At the cool outer end of a pellet grill's feed tube, something must centre the auger's shaft and shut the tube so that pellets and dust stay in. The tube is 42.4 mm outside and 38.4 inside; from its end, the auger's flight, 36.3 mm across, begins 21 mm in, a cross pin turns 13 mm out, and an M4 × 8 screw enters through the tube's wall 8 mm in. The 16 mm steel shaft turns at 2 rpm, and a jam can press it sideways with 330 N; nobody will oil it. Yearly need: 20,000.

Slow turning, dust and no oiling point to sintered bronze. The bore is 19 mm long, so a jam presses with 330 / (16 × 19) = 1.1 MPa, which is little for bronze at this speed.

The body is 38.1 mm across, an easy push into the tube, and 16 mm long, which stops 5 mm short of the flight. A 3 mm flange as wide as the tube covers its end and sets the depth, with 10 mm left to the cross pin. The bore is 16.5 mm: the shaft can shift 0.25 mm, while the flight has about 1 mm to the tube. That keeps the flight off the tube only near the bush: the shaft's inner end, 426 mm into the tube, has no bearing, so the play lets it sink until the flight rests on the tube and slides there, which does little harm at 2 rpm.

All steps face one way, so a stepped die presses the shape whole. Only the M4 hole in the side, 8 mm from the flange, is drilled and tapped afterwards. The screw holds the bush against turning and sliding.

CAD program (FreeCAD, mm):

```python
"""Auger bush."""

import FreeCAD as App
import Part
from FreeCAD import Vector

TUBE_D = 42.4
TUBE_WALL = 2
TUBE_X0 = -468
SHAFT_D = 16
BUSH_D, BUSH_BORE, BUSH_L, BUSH_FLANGE, BUSH_SCREW_X = TUBE_D - 2 * TUBE_WALL - 0.3, SHAFT_D + 0.5, 16, 3, -460

flange = Part.makeCylinder(TUBE_D / 2, BUSH_FLANGE, Vector(0, 0, -BUSH_FLANGE))
body = Part.makeCylinder(BUSH_D / 2, BUSH_L)
bore = Part.makeCylinder(BUSH_BORE / 2, BUSH_FLANGE + BUSH_L, Vector(0, 0, -BUSH_FLANGE))
bush_blank = flange.fuse(body).cut(bore)

BUSH_TAP = Part.makeCylinder(
    4 / 2,  # M4
    BUSH_D,
    Vector(0, 0, BUSH_SCREW_X - TUBE_X0),
    Vector(1, 0, 0),
)

bush = bush_blank.cut(BUSH_TAP).removeSplitter()

result = bush
Part.show(result)
```
